- Sheet for the core of a permanent-magnet rotor; 116 make a stack 58 mm long, so 2,320,000 are needed a year.
- Shaft: 36.04 mm seat with a keyway 6 wide and 2.5 deep. The core passes 13.8 N m to it without play.
- Magnets: eight a row, each a 40° arc, 3.5 mm thick, bonded on at an inner radius of 32.1 with 0.05 of glue beneath.
- There are two rows end to end, each on half of the stack. One is turned 3.75° forward of the keyway's line, the other 3.75° back.
- The magnets must be spaced evenly while the glue cures.
- Speed: up to 3000 rpm.

Two rows of magnets at different angles seem to need two sheets. One is enough if its ribs are offset from the tongue: they stand 3.75° past the midpoints between poles, and a sheet that is turned over puts them as far the other way. Half of the stack is laid face up and half face down.

The sheet is stamped from 0.5 mm M400-50A. Bore, tongue and outline are cut at one stroke, so the magnets run true to the shaft.

The outside is 64.1 mm, which leaves 0.05 for the glue. Magnets of 40° at a 45° pitch leave 2.8 mm between them at the core, and the ribs are 2.6 wide. They stand only 1.2 high, enough to space a 3.5 mm magnet.

The 36.00 bore grips the seat by 0.04 mm and passes the torque by friction, without play; 13.8 N m is only 767 N at the seat. The tongue, 5.9 wide and 2.2 high, is loose in the keyway by 0.1 mm and sets the angle.

The part in CadQuery (millimetres):

```python
"""Rotor lamination."""

import cadquery as cq

SHEET = 0.5
ROTOR_D, BAND_T, MAGNET_T, BOND = 72, 0.4, 3.5, 0.05
POLES = 8
SKEW = 3.75  # the front half of the rotor leads and the rear half lags by so much, which cancels the cogging
ROTOR_BORE = 36
CORE_D = ROTOR_D - 2 * (BAND_T + MAGNET_T + BOND)
TONGUE_W, TONGUE_SLOT_DEPTH = 6, 2.5

# ribs that space the magnets; turned over, the sheet gives the other half of the skew
ribs = (
    cq.Workplane("XY")
    .polarArray(CORE_D / 2, 180 / POLES + SKEW, 360, POLES)
    .rect(2.4, 2.6)
    .extrude(SHEET)
    .edges("|Z")
    .fillet(0.4)
)

tongue = (
    cq.Workplane("XY")
    .center(ROTOR_BORE / 2, 0)
    .rect(2 * (TONGUE_SLOT_DEPTH - 0.3), TONGUE_W - 0.1)
    .extrude(SHEET)
    .edges("|Z")
    .fillet(0.5)
)

lamination = (
    cq.Workplane("XY")
    .circle(CORE_D / 2)
    .circle(ROTOR_BORE / 2)
    .extrude(SHEET)
    .union(ribs)
    .union(tongue)
)

result = lamination
```
